Driven pulley for the tilt axis of a waterjet head. It sits on the hollow input of a strain wave reducer. Distances run outward from the input's end face.
- Input: 27 mm outside diameter, 14 mm bore that must stay open for a water tube, six M3 threads on a 20.5 mm circle. The reducer's fixed body begins 6.5 mm behind the end face.
- Belt: HTD 3M, 9 mm wide, its middle 0.25 mm outward. The motor's pulley has 36 teeth and two flanges, and must turn 10 times for 9 turns of the input.
- Assembly: the belt is slipped on from outside, together with the motor.
- Room: a pocket 44 mm wide. A fixed cap faces the pulley at 6.5 mm; its central boss, 24 mm across, reaches in to 5 mm.
- Duty: 0.36 N m, up to 4800 rpm, in short moves.
- Dry and enclosed; 200 a year.

The ratio asks for 36 x 10 / 9 = 40 teeth, a pitch diameter of 38.2 mm. The pulley is turned from 6061-T6, its tooth grooves are milled, and it is anodised. Aluminium keeps the inertia low for quick starts to 4800 rpm.

There is little length, so the pulley is built round the input. A 27 mm H7 seat, 5.3 mm deep, slips over the input and centres the teeth on it. A 2.5 mm web lies on the end face and takes the six screws; its 14 mm hole continues the input's bore.

Outside the web a 28 mm recess, 2.5 mm deep, sinks the screw heads. The cap's boss comes to 2.5 mm from the web, so the heads must be low: M3 button heads, 1.65 mm high, clear it by 0.85 mm.

The toothed face is 9.5 mm wide for the 9 mm belt. Only the reducer's side has a rim, 41.6 mm across. The other side is open, so the belt can be slipped on.

The tooth tips are rounded to 0.3 mm at both edges of each groove's mouth, as HTD 3M has them. Left sharp, these edges would stand 1.97 mm apart and dig into the fillets at the roots of the belt's teeth.

The model, in FreeCAD:

```python
"""A pulley. Z runs outward from its rimmed end, which lies 5.3 mm behind the input's end face."""

import FreeCAD as App
import Part
from FreeCAD import Vector
from math import cos, pi, radians, sin

CLEAR = {3: 3.4, 4: 4.5, 5: 5.5, 6: 6.6}
LEAD_IN = 0.5
A_GEAR = dict(od=74, flange=7, bolts=(32, 8, 22.5), body=54, depth=26, out_z=19, length=52.5, bore=14, shaft=18,
              out_d=45, pilot=26, out_bolts=(17, 8, 22.5), out_m=3, in_d=27, in_bolts=(10.25, 6, 0), in_z=32.5)
BELT_PITCH = 3
BELT_LAND = 0.38
TIP_ROUND = 0.3  # keeps the tooth tips out of the fillets at the roots of the belt's teeth
A_TEETH = (40, 36, 88)
GROOVE_DEPTH, PULLEY_FACE, PULLEY_RIM, PULLEY_LIP, PULLEY_WEB, PULLEY_SKIRT = 1.28, 9.5, 0.8, 1.7, 2.5, 5.3
PULLEY_H = PULLEY_RIM + PULLEY_FACE


def circle_of(pattern, z=0):
    """The places on a bolt circle (radius, number, first angle, and the step if they don't go all round)."""
    radius, count, first, *step = pattern
    step = step[0] if step else 360 / count
    angles = [radians(first + k * step) for k in range(count)]
    return [Vector(radius * cos(a), radius * sin(a), z) for a in angles]


def bore(places, d, depth):
    """Holes that go down from each place."""
    return [Part.makeCylinder(d / 2, depth, place, Vector(0, 0, -1)) for place in places]


def seat(d, depth):
    """A bore with a lead-in."""
    r = d / 2
    return [Part.makeCylinder(r, depth), Part.makeCone(r + LEAD_IN, r, LEAD_IN)]


def pitch_radius(teeth):
    return teeth * BELT_PITCH / (2 * pi)


def tooth_groove():
    """HTD 3M, before its mouth is rounded; its origin lies on the circle of the tooth tips."""
    points = [Vector(0.3, 1, 0), Vector(-GROOVE_DEPTH, 0.92, 0), Vector(-GROOVE_DEPTH, -0.92, 0), Vector(0.3, -1, 0)]
    groove = Part.Face(Part.makePolygon(points + points[:1])).extrude(Vector(0, 0, PULLEY_FACE))
    root = [e for e in groove.Edges if e.Length > PULLEY_FACE / 2 and e.CenterOfMass.x < 0]
    return groove.makeFillet(0.88, root)


def pulley_teeth(teeth):
    radius = pitch_radius(teeth) - BELT_LAND
    groove = tooth_groove().translated(Vector(radius, 0, 0))
    wheel = Part.makeCylinder(radius, PULLEY_FACE)
    wheel = wheel.cut([groove.rotated(Vector(0, 0, 0), Vector(0, 0, 1), k * 360 / teeth) for k in range(teeth)])
    mouths = [e for e in wheel.Edges if e.Length > PULLEY_FACE / 2
              and Vector(e.CenterOfMass.x, e.CenterOfMass.y, 0).Length > radius - 0.01]
    return wheel.makeFillet(TIP_ROUND, mouths)


teeth = A_TEETH[0]
gear = A_GEAR

pulley = Part.makeCylinder(pitch_radius(teeth) + PULLEY_LIP, PULLEY_RIM)
pulley = pulley.fuse(pulley_teeth(teeth).translated(Vector(0, 0, PULLEY_RIM)))
pulley = pulley.cut(seat(gear["in_d"], PULLEY_SKIRT))  # centres on the reducer's input, H7
pulley = pulley.cut(bore([Vector(0, 0, PULLEY_H)], gear["in_d"] + 1, PULLEY_H - PULLEY_SKIRT - PULLEY_WEB))
pulley = pulley.cut(Part.makeCylinder(gear["bore"] / 2, PULLEY_H))
pulley = pulley.cut(bore(circle_of(gear["in_bolts"], PULLEY_H), CLEAR[3], PULLEY_H))

result = pulley.removeSplitter()
Part.show(result)
```
